- Clamps a plastic propeller on a motor shaft, and is fitted and removed by hand on site.
- Datum: the top face of the propeller's hub, heights upward in mm.
- The hub is 14 across with a 5 mm bore.
- The shaft has an M5 by 0.8 right-hand thread, from 0.6 below the datum to 6.0 above it.
- Seen from above the rotor turns anticlockwise, at up to 30,000 rpm and 0.163 N m.
- The hub's plastic creeps with time, and the cap must not spin off when it does. An O-ring of 6 mm bore and 1.5 mm section is available for this.
- Outdoor use, often removed. 300 a year.

Everything here is round about one axis, so the cap is turned from 6061-T6, then fluted and drilled. Anodising protects it from handling.

At 19.5 mm across it overhangs the 14 mm hub and gives the fingers a lever. Twelve flutes, just under 1 mm deep, give grip. It is 7.5 mm high, so the shaft's end stays inside.

The M5 thread runs from 1.2 to 6.1 mm, which uses the shaft's thread up to its end. On an anticlockwise rotor the cap lags when the motor speeds up, and a right-hand thread then tightens.

For creep there is a seat in the underside, 8.9 mm across and 1.2 deep. It squeezes the 1.5 mm O-ring by a fifth, so the ring still brakes the cap after the clamping force has dropped. The top has a bevel and four small holes.

CAD program (build123d, mm):

```python
"""Propeller cap."""

import math
from build123d import *

SHAFT_D = 5
CAP_RING_SEAT = (8.9, 1.2)
CAP_D, CAP_H, CAP_TOP_D, FLUTES, CAP_HOLES = 19.5, 7.5, 15, 12, 4
FLUTE_D, FLUTE_R, CAP_HOLE_D, CAP_HOLE_R, CAP_HOLE_DEPTH, CAP_BORE = 3.175, 10.4, 1.6, 5.5, 3, (6.4, 1.4)
CUT = Mode.SUBTRACT


def polar(r, angle, z=0):
    return Vector(r * math.cos(math.radians(angle)), r * math.sin(math.radians(angle)), z)


def upright(angle):
    """The upright plane through z at that bearing; its sketches are (radius, height)."""
    return Plane(origin=(0, 0, 0), x_dir=polar(1, angle), z_dir=polar(1, angle - 90))


def outline(points, r=0, grow=0):
    with BuildSketch() as sketch:
        turning = sum(a[0] * b[1] - b[0] * a[1] for a, b in zip(points, [*points[1:], points[0]]))
        Polygon(*(points if turning > 0 else points[::-1]), align=None)
        if grow:
            offset(amount=grow, kind=Kind.INTERSECTION)
        if r:
            fillet(sketch.vertices(), r)
    return sketch.sketch


def rod(d, start, end, mode=Mode.ADD):
    way = Vector(end) - Vector(start)
    add(Solid.make_cylinder(d / 2, way.length, Plane(origin=start, z_dir=way)), mode=mode)


def post(d, at, z0, z1, mode=Mode.ADD):
    x, y = tuple(at)[:2]
    rod(d, (x, y, z0), (x, y, z1), mode)


def turned(profile, start=0, arc=360, r=0, mode=Mode.ADD):
    """Revolves (radius, height) corners about z."""
    return revolve(upright(start) * outline(profile, r), Axis.Z, arc, mode=mode)


CAP_OUTSIDE = [(CAP_D / 2 - 0.6, 0), (CAP_D / 2, 0.6), (CAP_D / 2, CAP_H - 2.8), (CAP_TOP_D / 2, CAP_H - 0.4), (4.3, CAP_H - 0.4), (3.9, CAP_H)]

with BuildPart() as part:
    turned([(0, 0), *CAP_OUTSIDE, (0, CAP_H)])
    post(SHAFT_D, (0, 0), 0, CAP_H, CUT)
    post(CAP_BORE[0], (0, 0), CAP_H - CAP_BORE[1], CAP_H, CUT)
    post(CAP_RING_SEAT[0], (0, 0), 0, CAP_RING_SEAT[1], CUT)
    for k in range(FLUTES):
        post(FLUTE_D, polar(FLUTE_R, 360 * k / FLUTES), 0, CAP_H, CUT)
    for k in range(CAP_HOLES):
        post(CAP_HOLE_D, polar(CAP_HOLE_R, 360 * k / CAP_HOLES), CAP_H - CAP_HOLE_DEPTH, CAP_H, CUT)

result = part.part
```
